Here is the mount for a 42 mm stepping motor that drives a screw through a toothed belt; we make ten a year.

Take the motor's axis as datum. The motor stands on top, shaft down. It has a 22 mm pilot, 2 mm high, and four M3 threads, 4.5 mm deep, on a 31 mm square. Underneath, four 8 mm pillars with M4 threads stand at x = ±24, y = ±26. The pillars end 7 mm below the motor's face. The top of the motor's pulley, 22 mm across, is 8 mm below that face, and the belt runs off it towards the screw at 50.5° from x.

The belt comes in one length and must be tensioned by hand, with about 1 mm of adjustment either way. It pulls with up to 16 N. The motor weighs 0.52 kg and may hang at any angle from upright to 30° above level.

Tensioning decides the layout: the whole plate slides on its pillars and takes the motor along. Its four slots are 4.5 mm wide with 2 mm between end centres. They lie at 50.5°, along the belt, so every bit of sliding changes the tension and the belt stays in line.

The plate is milled from 6061-T6, underside first, 58 x 62 x 7 mm. That thickness fills the space between pillars and motor face. A 22 mm hole centres the motor's pilot.

The motor's screws come from below. Their heads sink 3 mm, flush with the underside. An M3 x 8 screw then passes 4 mm of plate and enters the motor by 4 mm, short of the thread's 4.5 mm bottom. Through the full 7 mm, a 10 mm screw would hold by only 3 mm and a 12 mm one would bottom. Belt pull and motor weight are small for a plate this thick.

The part in build123d (millimetres):

```python
"""Motor plate."""

import math
from build123d import *

BREAK = 0.5  # edge breaks and lead-ins
CLEAR = {3: 3.4, 4: 4.5, 5: 5.5, 6: 6.6}  # ISO 273 clearance holes
COUNTERBORE = {3: 6.5, 4: 8, 5: 9.5, 6: 11}
MOTOR_U = -35
MOTOR_HOLES = 31
MOTOR_PILOT = 22
BELT_PITCH = 2
BELT_TEETH = 85
PULLEY_TEETH = 30
CENTRES = (BELT_TEETH - PULLEY_TEETH) * BELT_PITCH / 2
BELT_ANGLE = math.degrees(math.acos(-MOTOR_U / CENTRES))
MOUNT, MOUNT_T, MOUNT_R, MOUNT_SINK, TENSION = (58, 62), 7, 2, 3, 2
MOUNT_SLOTS = [(u, v) for u in (-24, 24) for v in (-26, 26)]
HIGH = (Align.CENTER, Align.CENTER, Align.MAX)


def square_of(side):
    return [(x, y) for x in (-side / 2, side / 2) for y in (-side / 2, side / 2)]


def over(points, z):
    return [Location((x, y, z)) for x, y in points]


def under(points, z=0):
    return [Location((x, y, z), (180, 0, 0)) for x, y in points]


def holes(places, d, depth):
    with Locations(*places):
        Cylinder(d / 2, depth, align=HIGH, mode=Mode.SUBTRACT)


def sinks(places, d, mouth):
    with Locations(*places):
        Cone(d / 2, mouth / 2, (mouth - d) / 2, align=HIGH, mode=Mode.SUBTRACT)


def seats(places, d, depth):
    """Holes that fit something, each with its lead-in."""
    holes(places, d, depth)
    sinks(places, d, d + 2 * BREAK)


def borders(part):
    """The outer edges of a plate's two broad faces."""
    flats = part.faces().filter_by(Plane.XY).sort_by(Axis.Z)
    return flats[0].outer_wire().edges() + flats[-1].outer_wire().edges()


def tension_slot():
    with BuildSketch() as slot:
        SlotCenterToCenter(TENSION, CLEAR[4], rotation=BELT_ANGLE)
    return slot.sketch


slot = tension_slot()
with BuildPart() as plate:
    with BuildSketch():
        RectangleRounded(*MOUNT, MOUNT_R)
    extrude(amount=MOUNT_T)
    chamfer(borders(plate), BREAK)
    seats(over([(0, 0)], MOUNT_T), MOTOR_PILOT, MOUNT_T)
    holes(under(square_of(MOTOR_HOLES)), CLEAR[3], MOUNT_T)
    holes(under(square_of(MOTOR_HOLES)), COUNTERBORE[3], MOUNT_SINK)
    with BuildSketch():
        with Locations(*MOUNT_SLOTS):
            add(slot)
    extrude(amount=MOUNT_T, mode=Mode.SUBTRACT)

result = plate.part
```
